A solenoid coil plugs into its wiring box as it slides into place. This is one of its two contacts. Positions are in mm from the coil's mating face; positive is toward the box.

- In the box, a fork contact made for a blade 1 mm thick grips it at 7.7 to 8.3. There is free room to 15.
- Between 0 and 6 an insulating resin sleeve surrounds the contact. It is 5 in diameter at the face and tapers to 4.87 at its end. At least 1 of resin must remain everywhere.
- Inside the coil, a plastic carrier grips it from -5.8 to -8.4 and must take the push of plugging in.
- Behind that grip, the end of a 0.265 winding wire is wrapped round it and soldered.
- Current is 0.22 A held and 0.74 A at switch-on.
- The finished coil is moulded in resin round the contact.
- Make 80,000 a year.

A flat contact of one thickness can be stamped straight from strip. Brass C260, 1 mm thick, suits the fork, and tin plating makes it solder easily and keeps the contact clean.

The blade is 2.4 mm wide. Its corners lie 1.3 mm from the centre, which leaves about 1.1 mm of resin at the sleeve's narrow end. It runs 17.8 mm from its shoulder and ends 12 mm beyond the mating face, 3.7 mm past the fork's grip, so a coil that sits slightly off its face still connects. The tip narrows over its last 0.8 mm.

At the carrier the blade steps down to a 1.5 mm tail. The step forms two shoulders that rest on the plastic and take the plugging force. The tail is 6.5 mm long: the carrier grips 2.6 mm of it, and 3.9 mm is left behind for the wire. Its end is slightly tapered to start it in the hole.

The model, in build123d:

```python
"""Coil pin. A flat blade along y, with a shoulder on y = 0, which lies 5.8 inside the coil's mating face; +y points away from the box.
The tail is pressed through the plastic carrier and takes the wire."""

from build123d import *

YOKE_Z = 4.5
YOKE_T = 2.8
BOBBIN_Z = YOKE_Z + YOKE_T
LEDGE = 1.5
PIN_W = 2.4
PIN_T = 1
PIN_OUT = 12
TAIL_W = 1.5
TAIL_L = 6.5

half, tip = PIN_W / 2, LEDGE - BOBBIN_Z - PIN_OUT
with BuildPart() as pin:
    with BuildSketch():
        Polygon((0, tip), (half - 0.5, tip), (half, tip + 0.8), (half, 0), (TAIL_W / 2, 0), (TAIL_W / 2, TAIL_L - 0.6),
                (TAIL_W / 2 - 0.2, TAIL_L), (0, TAIL_L), align=None)
        mirror(about=Plane.YZ)
    extrude(amount=PIN_T)

result = pin.part
```
